The front housing of a benchtop pipetting robot forms a wipeable deck for a reagent trough, covers a controller board (105 x 115 about x 112.5, y 124) and holds a keypad. From the middle of its front edge at bench level, in mm, the trough, hollow underneath, stands at z 25 in a place 49 x 143 about (−29.5, 104); a plate carrier sweeps above, down to z 61.9, or 66 behind y 180; a rear cover adjoins at y 189 and, above z 61.6, reaches forward to y 184 except in a slot from x −93 to 162; and a steel floor at z 16.35 offers M3 screws at (−125, 14), (−150, 168), (5, 14), (5, 168) and (156, 48). Plugs enter from the right at y 163, z 36.5 (12 round) and y 138, z 35.5 (15 x 14); the keypad, 129 x 26 over a board 122 x 17, is 3.1 deep, centred on x 95.5 and tilted 24°; width is limited to 340, cleaning is with 70% alcohol, and 400 are needed yearly.

A deck, a console and a sloped panel in one seamless skin call for a casting. At 400 a year I choose polyurethane poured in a low-pressure tool, then painted. Walls are 4 mm with 0.5° draft, and one side core forms both plug openings.

The console top stays at 61 mm, 0.9 mm under the carrier. Behind the deck a wall rises to the same height, and a lip on it reaches 64 mm, under the carrier's higher rear part, to keep spills from the drive. Ridges 1.5 mm high, round the trough and in its hollow, locate it and have rounded tops for wiping.

The panel wall is 6 mm thick, because the keypad's bed sinks into it and must leave some floor: 2.7 mm remains. The bed is 0.2 mm deeper than the keypad needs, and sealant takes up the difference.

Five bosses, 9 mm at the mouth and wider towards the root, hold brass M3 inserts for the screws from below.

The model, in build123d:

```python
"""Base shell."""

from math import radians, tan
from build123d import *

WIDTH = 340
WALL = 4
DRAFT = 0.5
CORNER = 6
EDGE = 2
RIM_Z, DECK_Z, BROW_Z, CONSOLE_Z, LIP_Z = 12, 25, 47.5, 61, 64
STEP_Y = 182
BASE_Y = 188
BACK_Y = 273
CONSOLE_X, SLOPE = 20.5, 24
TOWER_X = -29.5
SLOT_X = (-93, 162)
LOCATOR_H = 1.5
FOOT_H, CHASSIS_T = 10, 6.35
FLOOR = FOOT_H + CHASSIS_T
ROW_Y = 104
KEYPAD_X = 95.5
KEYPAD_UP = 16.3
FILM = (129, 26, 0.254)
KEY_BOARD = (122, 17, 1)
SPACER_T = 1.8
BEDDING = 0.2
KEY_PLUG = (-3, 0)
BOARD = (105, 115, 1.6)
STANDOFF = 12
JACK_Y = 163
USB_Y = 138
JACK_H = 6.5
USB_H = 5.5
BOARD_TOP = FLOOR + STANDOFF + BOARD[2]
UP = (0, 0, 1)
DOWN = (0, 0, -1)
RIGHT = (1, 0, 0)
CUT = Mode.SUBTRACT
BELOW = (Align.CENTER, Align.CENTER, Align.MAX)


def facing(way, *points):
    """Places at the points, each with its z along the way."""
    return [Plane(point, z_dir=way).location for point in points]


def about(middle, size):
    return middle - size / 2, middle + size / 2


KEYPAD = Pos(KEYPAD_X, 0, BROW_Z) * Rot(SLOPE, 0, 0) * Pos(0, KEYPAD_UP, -FILM[2])
PLUG = Pos(WIDTH / 2, JACK_Y, BOARD_TOP + JACK_H)
SHELL_HOLES = facing(DOWN, *[(x, y, FLOOR) for x, y in ((-125, 14), (-150, 168), (5, 14), (5, 168), (156, 48))])


def outline(*corners):
    """A face through corners (u, v) or (u, v, radius)."""
    with BuildSketch(mode=Mode.PRIVATE) as sketch:
        points = [corner[:2] for corner in corners]
        clockwise = Face(Wire.make_polygon(points)).normal_at().Z < 0
        Polygon(points[::-1] if clockwise else points, align=None)
        for u, v, radius in (corner for corner in corners if len(corner) == 3):
            fillet(sketch.vertices().sort_by_distance((u, v, 0))[0], radius)
    return sketch.sketch


def symmetric(*half):
    return outline(*half, *[(-u, *rest) for u, *rest in reversed(half)])


def panel(u, v, radius):
    return outline((u[0], v[0], radius), (u[1], v[0], radius), (u[1], v[1], radius), (u[0], v[1], radius))


def prism(face, span, plane=Plane.XY, taper=0, mode=Mode.ADD):
    return extrude(plane.offset(span[0]) * face, span[1] - span[0], taper=taper, mode=mode)


def drilled(places, d, depth):
    with Locations(*places):
        Cylinder(d / 2, depth, align=BELOW, mode=CUT)


def rim(shape, axis=Axis.Z, end=-1):
    return shape.edges().group_by(axis)[end]


def drafted_box(x, y, top, inset, edge):
    """A body of the housing, or with an inset the room inside it."""
    with BuildPart(mode=Mode.PRIVATE) as body:
        prism(panel((x[0] + inset, x[1] - inset), (y[0] + inset, y[1] - inset), CORNER - inset / 2), (RIM_Z, top - inset), taper=DRAFT)
        if edge:
            fillet(rim(body), edge)
    return body.part


def base_body(inset):
    with BuildPart(mode=Mode.PRIVATE) as body:
        add(drafted_box(about(0, WIDTH), (0, BACK_Y), CONSOLE_Z, inset, 0))
        split(bisect_by=Plane(KEYPAD).offset(FILM[2] - 1.5 * inset), keep=Keep.BOTTOM)
        prism(panel((-WIDTH, CONSOLE_X + inset), (-WIDTH, STEP_Y + inset), 3 + inset), (DECK_Z - inset, LIP_Z), taper=-DRAFT, mode=CUT)
        if not inset:
            fillet([edge for edge in body.edges() if edge.center().Z > RIM_Z + 1 and is_crease(body.part, edge)], EDGE)
        split(bisect_by=Plane.XZ.offset(-BASE_Y))
    return body.part


def is_crease(solid, edge):
    a, b = (face.normal_at(edge @ 0.5) for face in solid.faces() if edge in face.edges())
    return a.get_angle(b) > 5


with BuildPart() as shell:
    add(base_body(0))
    add(base_body(WALL), mode=CUT)
    prism(panel((SLOT_X[0] + 1, SLOT_X[1] - 1), (BASE_Y - 3.5, BASE_Y - 0.5), 1), (CONSOLE_Z, LIP_Z), taper=3)  # spill lip
    with BuildPart(mode=Mode.PRIVATE) as locators:  # for the trough bases, centred under the tip row
        with BuildSketch(Plane((TOWER_X, ROW_Y, DECK_Z))):
            add(symmetric((38, 75.5, 6), (38, 61.5, 3), (24.5, 61.5, 2), (24.5, 71.5, 7.5)))
            add(outline((4, 25, 2), (21.5, 25, 2), (21.5, 50.5, 10), (4, 50.5, 2)))
            mirror(about=Plane.YZ)
            mirror(about=Plane.XZ)
            add(outline((42, -11, 7), (53, -11), (53, 11), (42, 11, 7)))
        extrude(amount=LOCATOR_H, dir=UP)
        fillet(rim(locators), 1)
    add(locators.part)
    # Bosses for the inserts
    with BuildPart(mode=Mode.PRIVATE) as bosses:
        with Locations(*SHELL_HOLES):
            Cone(5.5, 4.5, CONSOLE_Z - FLOOR, align=BELOW)
        add(base_body(WALL / 2), mode=Mode.INTERSECT)
    add(bosses.part)
    drilled(SHELL_HOLES, 4, 6)
    # Keypad recess, and under it a bed for the key board with a window for its plug
    slope, bed = Plane(KEYPAD), -SPACER_T - KEY_BOARD[2]
    prism(panel(about(0, FILM[0] + 0.4), about(0, FILM[1] + 0.4), 3.2), (0, 1), slope, taper=-SLOPE, mode=CUT)
    along, (low, high) = about(0, KEY_BOARD[0] + 0.8), about(0, KEY_BOARD[1] + 0.4)
    loft([slope.offset(z) * panel(along, (low, high + (z - bed) * tan(radians(SLOPE + DRAFT))), 1) for z in (bed - BEDDING, 1)], mode=CUT)
    extrude(slope.offset(bed) * panel(about(KEY_PLUG[0], 20), about(KEY_PLUG[1] + 1, 11), 2), 2 * WALL, DOWN, mode=CUT)
    # Openings for the supply and USB plugs
    drilled(facing(RIGHT, PLUG.position), 12, 2 * WALL)
    prism(panel(about(USB_Y, 15), about(BOARD_TOP + USB_H, 14), 2), about(WIDTH / 2, 4 * WALL), Plane.YZ, mode=CUT)

result = shell.part
```
